- Links an air piston to two levers in a gripper and moves them together, 6.5 mm up and down.
- Datum: the rod's lower end, z = 0, on its axis.
- Levers: from left and right, barrel-shaped tips 4.97 mm across and 5 mm thick, centred at z = 5. They bear 2.5 to 3.04 mm from the axis and reach to 1.1 mm from it. The rod is pushed onto them sideways.
- Plug: an 8.1 mm bore and an 8 x 2 O-ring, which the rod enters upper end first and then slides in.
- Piston: a 7 mm socket from z = 23 to its floor at z = 34, slightly narrower near the floor. A 3 mm coiled pin crosses it at z = 29.5.
- Force: 535 N down, 495 N up.
- Number: 5,000 a year, greased, in air that may be damp.

The rod runs through a seal and carries hard line contacts, so I choose stainless 420, turned from bar, induction hardened and ground to 7.97 mm.

Two notches, 5 mm wide, take the levers' tips with 0.03 mm of play. They are open at front and back, so the rod slides on sideways. A web of 1.8 mm stays between them, 0.2 mm clear of the tips. Pulling up, each 2.5 mm lip below the notches takes 248 N about 2.1 mm from the web, some 65 MPa; the web itself sees under 40 MPa.

The upper end is a 6.97 mm spigot that seats on the socket's floor. Its last 2 mm taper, to clear the narrow part there. A 20 degree cone leads from spigot to shank, and the O-ring climbs it without being cut. The notches never reach the seal.

The cross hole lies 0.04 mm low, so the coiled pin draws the rod home.

The model, in OpenSCAD:

```openscad
// Rod.

$fn = 96;

EDGE = 0.3;
STROKE = 6.5;  // of each jaw
PIVOT_Z = -6.2;
COIL_D = 3;
DRAW = 0.04;
LEAD = 0.5;
NOTCH_W = 5;  // in rod and jaws
NOTCH_R = 0.5;
RUN = 0.03;  // play of ground running fits
PLUG_H = 8.5;
ROD_BORE = 8;
PISTON_Z = PLUG_H + STROKE + RUN;  // it takes up the tips' play before it meets the plug
SOCKET_D = 7;
SOCKET_DEPTH = 11;
ROD_D = ROD_BORE - RUN;
ROD_END = 2.5;
ROD_WEB = 1.8;
ROD_Z = PIVOT_Z + STROKE / 2 - NOTCH_W / 2 - ROD_END;
SHANK_L = PISTON_Z - ROD_Z;
ROD_L = SHANK_L + SOCKET_DEPTH;
SPIGOT_D = SOCKET_D - RUN;
SEAL_LEAD = 20;  // the rod seal clears the spigot and its cross hole, and climbs a cone of so many degrees
SPIGOT_TIP = 2;  // the spigot's end tapers over this length, and so clears the step that the reamer leaves above the socket's floor
CROSS_PIN_Z = 6.5;
CROSS_SINK = 3.8;
ROD_HOLE_Z = SHANK_L + CROSS_PIN_Z;
SIDES = [1, -1];
eps = 0.01;

shank = ROD_D / 2;
spigot = SPIGOT_D / 2;
notch_top = ROD_END + NOTCH_W;

// The room of a hole that goes up from z = 0; steps are [diameter, depth].
module stepped_hole(steps) {
    rotate_extrude()
        polygon([
            [0, -eps],
            [steps[0][0] / 2, -eps],
            for (s = steps) [s[0] / 2, s[1]],
            [0, steps[len(steps) - 1][1]]
        ]);
}

// The steps of a 90 degree countersink.
function sunk(sink, d, depth = 0) = [[sink, depth], [d, depth + (sink - d) / 2]];

// The cross pin's hole through a round piece, sunk on the side where the pin goes in.
module cross_hole(across, z) {
    translate([0, -across / 2, z])
        rotate([-90, 0, 0])
            stepped_hole(concat(sunk(CROSS_SINK, COIL_D), [[COIL_D, across + 1]]));
}

module notch() {
    rotate([90, 0, 0])
        linear_extrude(height = 2 * ROD_D, center = true)
            offset(r = NOTCH_R)
                offset(delta = -NOTCH_R)
                    square([ROD_D, NOTCH_W], center = true);
}

difference() {
    // A shallow neck chamfers the notches' edges
    rotate_extrude()
        polygon([
            [0, 0], [shank - LEAD, 0], [shank, LEAD],
            [shank, ROD_END - EDGE], [shank - EDGE, ROD_END],
            [shank - EDGE, notch_top], [shank, notch_top + EDGE],
            [shank, SHANK_L], [spigot, SHANK_L + (shank - spigot) / tan(SEAL_LEAD)],
            [spigot, ROD_L - SPIGOT_TIP], [spigot - LEAD, ROD_L], [0, ROD_L]
        ]);

    for (side = SIDES)
        translate([side * (ROD_WEB + ROD_D) / 2, 0, ROD_END + NOTCH_W / 2])
            notch();

    cross_hole(SPIGOT_D, ROD_HOLE_Z - DRAW);
}
```
